The larger half of a 1 inch quarter-turn ball valve, two per product, so 120,000 a year. Everything is from the ball's centre.

Along the pipe: the customer's male 1 inch NPT enters at a face 39 away. The ball is 38 with a 24 bore. Its seat is 32.9 across, floor 16.2 away on that side. On the other side the second half screws in, M40 × 1.5, with its shoulder at 24.5.

Sideways: a 9.92 stem with a 14 mm collar, put in from inside. A thrust washer, 14.4 across, bears outward at 22. Packing, 15 across, lies from 24 to 27.5 under an M16 × 1 gland. The handle has a stop tab that sweeps a quarter circle: its faces are 13.3 and 16.3 from the stem's axis, its edges 7 to one side of the centre line and 1 to the other, its tip 33.2 out. Stop it at both ends.

Test pressure 20.7 bar; the installer holds this piece with a spanner.

A hollow shape with a side boss, at 120,000 a year, calls for a cored sand casting; I use phosphor bronze. The barrel is 47.5 mm outside with a 3.3 mm wall, so at 20.7 bar it sees 2.07 × 20.45 / 3.3 = 13 MPa.

The pipe end is a hexagon, 41 across flats, for the spanner. It holds 18 mm of full thread and a relief. Between relief and seat pocket a web of 1.65 mm remains. With full pressure on the 33 mm pocket it carries 1.77 kN, or 10 MPa of shear at its rim. Bending adds more, so the web is to be proved with the valve shut at test pressure. Pocket and M40 thread are turned in one chucking, so both seats share an axis.

The 23 mm stem boss takes gland, packing and, from inside, a pocket for the thrust washer; 2 mm of metal between them holds the stem in. A cast lug beside the boss has a track milled 3.5 mm deep. Its two end walls meet the handle's tab a quarter turn apart.

CAD program (FreeCAD, mm):

```python
"""Valve body."""

import FreeCAD as App
import Part
from FreeCAD import Vector
from math import cos, hypot, radians, sin, tan

NPT_1 = 33.2, 2.209  # 1-11.5 NPT, at its gauge plane
M40 = (40, 1.5)
M16 = (16, 1)
NPT_DEEP = 18
NPT_RELIEF = (33.4, 3.15)
STOCK = 1.5
VALVE_FACE, VALVE_TOP, VALVE_AF, VALVE_HEX_TOP = -39, 24.5, 41, -19.5
BARREL_D, BAND_D, BAND_Z, WAIST_D, WAIST_Z = 47.5, 49.5, 8, 40, -16
BOSS_D, BOSS_OUT = 23, 35.5
LUG_R, LUG_FRONT, LUG_BACK, LUG_ROOT, LUG_TIP, TRACK_DEEP, TRACK_R = 17, 6, 11, 27, 30, 3.5, 1.6
BORE = 24
SEAT_D, SEAT_FLOOR, POCKET_Z, CHAMBER_THREAD_Z = 33, 16.2, 13.5, 11.5
STEM_D = 10
THRUST_POCKET_D = 14.8
THRUST_OUT = 22
PACKING_OUT = 24
GLAND_TAPPED = 7.8
TAB_NEAR, TAB_FAR = -1, 7  # the tab's edges
WALL = 3.5
CORED_D = 26.4
ALONG_STEM = App.Placement(Vector(0, 0, 0), App.Rotation(Vector(0, 1, 0), -90))


def outline(points):
    """A face through (x, y) corners; a third number rounds that corner."""
    spots = [Vector(p[0], p[1], 0) for p in points]
    bends = []
    for i, corner in enumerate(spots):
        if len(points[i]) == 2:
            bends.append([corner])
            continue
        radius = points[i][2]
        back = (spots[i - 1] - corner).normalize()
        ahead = (spots[(i + 1) % len(spots)] - corner).normalize()
        half = back.getAngle(ahead) / 2
        reach = radius / tan(half)
        middle = corner + (back + ahead).normalize() * (radius / sin(half) - radius)
        bends.append([corner + back * reach, middle, corner + ahead * reach])
    edges = []
    for before, bend in zip(bends[-1:] + bends, bends):
        edges.append(Part.LineSegment(before[-1], bend[0]).toShape())
        if len(bend) == 3:
            edges.append(Part.Arc(*bend).toShape())
    return Part.Face(Part.Wire(edges))


def turned(points):
    """The outline's (radius, z) corners, revolved about Z."""
    face = outline(points).rotated(Vector(0, 0, 0), Vector(1, 0, 0), 90)
    return face.revolve(Vector(0, 0, 0), Vector(0, 0, 1), 360)


def corners(flats, z, way):
    """The 30 degree chamfer of a hexagon's corners, from its face at z."""
    face, reach = (flats - 0.4) / 2, flats / 2 / cos(radians(30)) + 0.3
    return [(face, z), (reach, z + way * (reach - face) * tan(radians(30)))]


def hexagon(flats, low, high):
    top = corners(flats, high, -1)[::-1]
    foot = corners(flats, low, 1)
    r = flats / 2 / cos(radians(30))
    face = outline([(r * cos(radians(a)), r * sin(radians(a))) for a in range(0, 360, 60)])
    prism = face.translated(Vector(0, 0, low)).extrude(Vector(0, 0, high - low))
    return prism.common(turned([(0, low), *foot, *top, (0, high)]))


def tap_drill(thread):
    """Pipe threads are as deep as the shop cuts them, in 30.16 (standard: 29.4); made up, the male's root closes on this at the mouth"""
    return {NPT_1: 30.16}.get(thread, round(thread[0] - thread[1], 1))


def tapped(thread, deep, drilled, floor_d=None):
    """(radius, depth) of a threaded hole with a chamfered mouth."""
    r, core, lead = thread[0] / 2, (floor_d or tap_drill(thread)) / 2, thread[1] / 4
    return [(r + lead, 0), (r, lead), (r, deep), (core, deep), (core, drilled)]


def port(placement, profile):
    """The room of a hole that enters against the placement's Z axis."""
    hole = turned([(0, 0), *[(r, -z) for r, z in profile], (0, -profile[-1][1])])
    hole.Placement = placement
    return hole


NPT_BORED = NPT_DEEP + NPT_RELIEF[1]
PIPE_PORT = tapped(NPT_1, NPT_DEEP, NPT_BORED, NPT_RELIEF[0])
CHAMBER = [(M40[0] / 2 + 0.3, VALVE_TOP), (M40[0] / 2, VALVE_TOP - 0.3), (M40[0] / 2, BAND_Z)]
POCKET = [(SEAT_D / 2, 0), (SEAT_D / 2, -SEAT_FLOOR), (BORE / 2, -SEAT_FLOOR), (BORE / 2, VALVE_FACE + NPT_BORED)]
TRACK_INNER = BOSS_D / 2 - 0.2


def valve_outside():
    plan = [(0.7 - LUG_R, -LUG_FRONT, 1), (0, -LUG_FRONT), (LUG_BACK + 0.2, 2), (LUG_BACK - 0.2, LUG_R - 0.2, 1), (0.2 - LUG_R, LUG_R - 0.2, LUG_R - 1), (0.1 - LUG_R, 0)]
    lug = turned([
        (0, LUG_ROOT), (BOSS_D / 2 - 1, LUG_ROOT), (LUG_R, LUG_TIP), (LUG_R + 4, LUG_TIP + 0.5), (LUG_R + 4, BOSS_OUT), (0, BOSS_OUT),
    ]).common(outline(plan).extrude(Vector(0, 0, BOSS_OUT)))
    lug.Placement = ALONG_STEM
    shell = turned([
        (0, VALVE_HEX_TOP - 1), (WAIST_D / 2, VALVE_HEX_TOP - 1), (WAIST_D / 2, WAIST_Z - 1, 1.5), (BARREL_D / 2, WAIST_Z + 0.5, 1.5), (BARREL_D / 2, BAND_Z - 0.5, 2.5),
        (BAND_D / 2, BAND_Z + 1.5, 2), (BAND_D / 2, VALVE_TOP - 2), (BAND_D / 2 - 1, VALVE_TOP), (0, VALVE_TOP)])
    boss = Part.makeCylinder(BOSS_D / 2, BOSS_OUT)
    boss.Placement = ALONG_STEM
    outside = shell.fuse(boss)
    seam = [e for e in outside.Edges if isinstance(e.Curve, Part.BSplineCurve)]
    outside = outside.makeFillet(2, seam)
    return outside.fuse(hexagon(VALVE_AF, VALVE_FACE, VALVE_HEX_TOP)).fuse(lug)


def valve_inside():
    """The cored room."""
    pipe, web, room, thread = CORED_D / 2, BORE / 2 - STOCK, BARREL_D / 2 - WALL + 0.2, M40[0] / 2 - STOCK - 0.75
    return turned([
        (0, VALVE_FACE), (pipe, VALVE_FACE), (pipe, VALVE_HEX_TOP - 3, 2), (web, VALVE_HEX_TOP - 2, 1.5), (web, -POCKET_Z, 1.5), (room, 1 - POCKET_Z, 3),
        (room, CHAMBER_THREAD_Z - 1, 2), (thread, CHAMBER_THREAD_Z + 1, 2), (thread, VALVE_TOP), (0, VALVE_TOP)])


pipe_face = App.Placement(Vector(0, 0, VALVE_FACE), App.Rotation(Vector(1, 0, 0), 180))
boss_face = App.Placement(Vector(-BOSS_OUT, 0, 0), ALONG_STEM.Rotation)

body = (
    valve_outside()
    .cut(valve_inside())
    .cut(turned([(0, VALVE_TOP), *CHAMBER, (POCKET[0][0], BAND_Z), *POCKET[1:], (0, POCKET[-1][1])]))
    .cut(port(pipe_face, PIPE_PORT))
    .cut(port(boss_face, tapped(M16, GLAND_TAPPED, BOSS_OUT - PACKING_OUT)))
)
for d, out in [(STEM_D, BOSS_OUT), (THRUST_POCKET_D, THRUST_OUT)]:
    bore = Part.makeCylinder(d / 2, out)
    bore.Placement = ALONG_STEM
    body = body.cut(bore)

# the tab's way between its two stops
track = Part.makeBox(30, 25, TRACK_DEEP, Vector(TAB_FAR - 30, TAB_NEAR, -TRACK_DEEP))
track = track.cut(Part.makeCylinder(TRACK_INNER, TRACK_DEEP, Vector(0, 0, -TRACK_DEEP)))
stops = [
    e for e in track.Edges
    if isinstance(e.Curve, Part.Line) and hypot(e.CenterOfMass.x, e.CenterOfMass.y) < BOSS_D / 2
]
track = track.makeFillet(TRACK_R, stops)
track.Placement = boss_face
body = body.cut(track)

result = body.removeSplitter()
Part.show(result)
```
